An installer screws this part to a house wall, with 3.5 mm screws whose heads are 2.9 high, and then hangs a 10 kg air conditioner on it, single-handed; the weight acts about 110 mm from the wall. Measured from the middle of the unit's underside (x right, z up), the unit's back is a plastic wall up to 2.8 mm thick, starting 4 mm off the house wall, with windows 22 high whose upper edges must be caught: three 59 wide at z 252, x −280, −40 and 200, and two 23 wide at z 123, x −364 and 281. The area from x −310 to 225 below z 185 stays clear for pipes, everything must hide behind a back reaching from x −386 to 386 and z 10 to 276, and 200,000 are needed yearly.

The plate is stamped from 0.8 mm galvanised steel: a beam 82 high and 677 long, with a 60 mm leg at each end, leaves the pipe area open. The five tabs are bent out of their own windows, so they cost no extra metal. Each slopes out 7 mm at 45° and then turns up behind the unit's back wall.

The three wide tabs can carry the weight alone. Each bears 33 N, 6.4 mm out, and a tilting pull of 98 × 110 / 250 / 3 = 14 N, up to 17 mm high: (33 × 6.4 + 14 × 17) / 6.0 mm³ = 75 MPa, against a yield of 140 or more.

Flat sheet this thin would bow between screws, so eight ribs are pressed in. They are 3 mm high, which makes 3.8 in all and leaves 0.2 to the unit. Ten slots, 16.5 × 4.5, let the installer shift the plate sideways; eight of them lie within 50 mm of a tab and take the screws.

The model, in FreeCAD:

```python
"""Wall plate, lying on its back: x is as on the unit, y is the height above the unit's underside (called z in the lists below), and the model's z is the distance from the house wall."""

import math
import FreeCAD as App
import Part
from FreeCAD import Vector

HOOK_STEP, HOOK_L = 7, 20
HOOKS = [(x, 245, 56) for x in (-280, -40, 200)] + [(x, 116, 20) for x in (-364, 281)]  # x, z, width: the upper ones carry, the lower ones keep the foot on the wall
PLATE_T, PLATE_X, PLATE_Z, PLATE_BEAM, PLATE_LEG = 0.8, (-380, 297), (84, 272), 190, 60
PLATE_RIBS, RIB_H = [(sum(PLATE_X) / 2 + x, z, 190, 8) for x in (-215, 0, 215) for z in (202, 228)] + [(-342, 140, 8, 80), (259, 140, 8, 80)], 3
PLATE_SLOT, PLATE_SLOTS = (12, 4.5), [(x, 256) for x in range(-320, 241, 80)] + [(-364, 160), (281, 160)]


def plate_outline():
    (x0, x1), (z0, z1) = PLATE_X, PLATE_Z
    return [(x0, z0), (x0 + PLATE_LEG, z0), (x0 + PLATE_LEG, PLATE_BEAM), (x1 - PLATE_LEG, PLATE_BEAM), (x1 - PLATE_LEG, z0), (x1, z0), (x1, z1), (x0, z1)]


def prism(points, direction):
    return Part.Face(Part.makePolygon(points + points[:1])).extrude(direction)


def upright_edges(shape):
    return [e for e in shape.Edges if e.BoundBox.ZLength > PLATE_T / 2]


def slot(x, z, length, width, height):
    a, r = length / 2, width / 2
    outline = [
        Part.LineSegment(Vector(x - a, z - r, 0), Vector(x + a, z - r, 0)),
        Part.Arc(Vector(x + a, z - r, 0), Vector(x + a + r, z, 0), Vector(x + a, z + r, 0)),
        Part.LineSegment(Vector(x + a, z + r, 0), Vector(x - a, z + r, 0)),
        Part.Arc(Vector(x - a, z + r, 0), Vector(x - a - r, z, 0), Vector(x - a, z - r, 0)),
    ]
    return Part.Face(Part.Wire([c.toShape() for c in outline])).extrude(Vector(0, 0, height))


def pressed_rib(x, z, w, h):
    """Outside of a rib, with a foot as thick as the plate under its 45 degree flanks."""
    length, width = w + 2 * RIB_H, h + 2 * RIB_H
    rib = Part.makeBox(length, width, PLATE_T + RIB_H, Vector(x - length / 2, z - width / 2, 0))
    rib = rib.makeFillet(2 + RIB_H, upright_edges(rib))
    return rib.makeChamfer(RIB_H, [e for e in rib.Edges if e.BoundBox.ZMin > RIB_H])


t = PLATE_T
plate = prism([Vector(x, z, 0) for x, z in plate_outline()], Vector(0, 0, t))
plate = plate.makeFillet(5, upright_edges(plate))
slot_l, slot_w = PLATE_SLOT
openings = [slot(x, z, slot_l, slot_w, t) for x, z in PLATE_SLOTS]
openings += [Part.makeBox(w, HOOK_L, t, Vector(x - w / 2, z, 0)) for x, z, w in HOOKS]
for opening in openings:
    plate = plate.cut(opening)

# pressed ribs
ribs = [pressed_rib(x, z, w, h) for x, z, w, h in PLATE_RIBS]
plate = plate.multiFuse(ribs).removeSplitter()
for rib in ribs:
    plate = plate.cut(rib.translated(Vector(0, 0, -t)))

miter = t / 2 * math.tan(math.pi / 8)  # shift of the tab's corners at its 45 degree bends
tip = HOOK_L - HOOK_STEP * (math.sqrt(2) - 1)
tabs = []
for x, z, w in HOOKS:
    tab = [
        (z - 1, 0),
        (z + miter, 0),
        (z + HOOK_STEP + miter, HOOK_STEP),
        (z + tip, HOOK_STEP),
        (z + tip, HOOK_STEP + t),
        (z + HOOK_STEP - miter, HOOK_STEP + t),
        (z - miter, t),
        (z - 1, t),
    ]
    tabs.append(prism([Vector(x - w / 2, a, b) for a, b in tab], Vector(w, 0, 0)))

result = plate.multiFuse(tabs).removeSplitter()
Part.show(result)
```
